- Covers the end of a drone's landing skid and serves as its foot.
- The skid is a 10 mm aluminium tube with a 0.4 mm wall and a sawn end. It lies level with the ground.
- Two metal rings, 13.4 mm across and 6 mm wide, sit on the same tube further in, 94 mm from its ends and 92 mm apart. They must stay off hard ground while the drone stands.
- Standing load: 8 N on each foot. Worst case: 32 N on one.
- It must hold on without glue, and the owner must be able to replace it by hand.
- Grass, grit, sun and rain, 0 to 40 °C.
- Four on each drone, so 8,000 a year.

Sun and rain point to EPDM, compression moulded.

The bore is 9.5 mm, so the rubber stretches over the 10 mm tube and grips it along 7.5 mm. A small lead-in at the mouth helps it on, and it pulls off by hand.

The foot is the 16 mm diameter over the tube's end. It holds the skid's axis 8 mm up, against 6.7 mm for the metal rings. From there the outside tapers to 12 mm at the mouth, which saves rubber where nothing touches the ground. A 1.5 mm floor covers the sawn edge, and its outer rim is rounded by 1 mm so that it slides over grass.

A 14 mm foot would leave a margin of only 0.3 mm at the rings, and the skid's own bending uses more than that. With 8 N on each foot, 93 mm out from the rings, the tube (I = 139 mm⁴, E = 70,000 MPa) bends by 8 × 93³ / (3 × 70,000 × 139) = 0.22 mm. The narrow rings can't be counted on to stop it tilting, and its slope there adds 8 × 93 × 46 × 93 / (70,000 × 139) = 0.33 mm. That makes 0.55 mm, or 0.25 mm too much. The stretch over the tube would thicken that foot by at most 0.17 mm, so the rings would touch even before the rubber is squeezed.

So the foot is 16 mm in diameter. The margin is then 1.3 mm, and the bending leaves 0.75 mm of it for the squeeze of the rubber. Whether that lasts under 8 N has to be tested, and under 32 N the rings may touch. A plain round shape with no undercut keeps the mould simple.

The model, in FreeCAD:

```python
"""Skid cap."""

import FreeCAD as App
import Part
from FreeCAD import Vector

EDGE = 0.3  # lead-in at the mouth
RAIL_CAP_D, CAP_LENGTH, CAP_FLOOR, CAP_BORE = 12, 9, 1.5, 9.5
SKID_CAP_D = 16  # the foot: holds the metal rings off the ground while the skid bends

d = SKID_CAP_D
mouth_d = RAIL_CAP_D

bore, depth = CAP_BORE / 2, CAP_LENGTH - CAP_FLOOR
foot = Part.makeCylinder(d / 2, CAP_FLOOR + 2, Vector(0, 0, -CAP_FLOOR))
taper = Part.makeCone(d / 2, mouth_d / 2, depth - 2, Vector(0, 0, 2))
hole = Part.makeCylinder(bore, depth)
lead_in = Part.makeCone(bore, bore + EDGE, EDGE, Vector(0, 0, depth - EDGE))
cap = foot.fuse(taper).cut(hole).cut(lead_in).removeSplitter()

rim = [e for e in cap.Edges if abs(e.CenterOfMass.z + CAP_FLOOR) < 1e-4]
cap = cap.makeFillet(1, rim)

result = cap
Part.show(result)
```
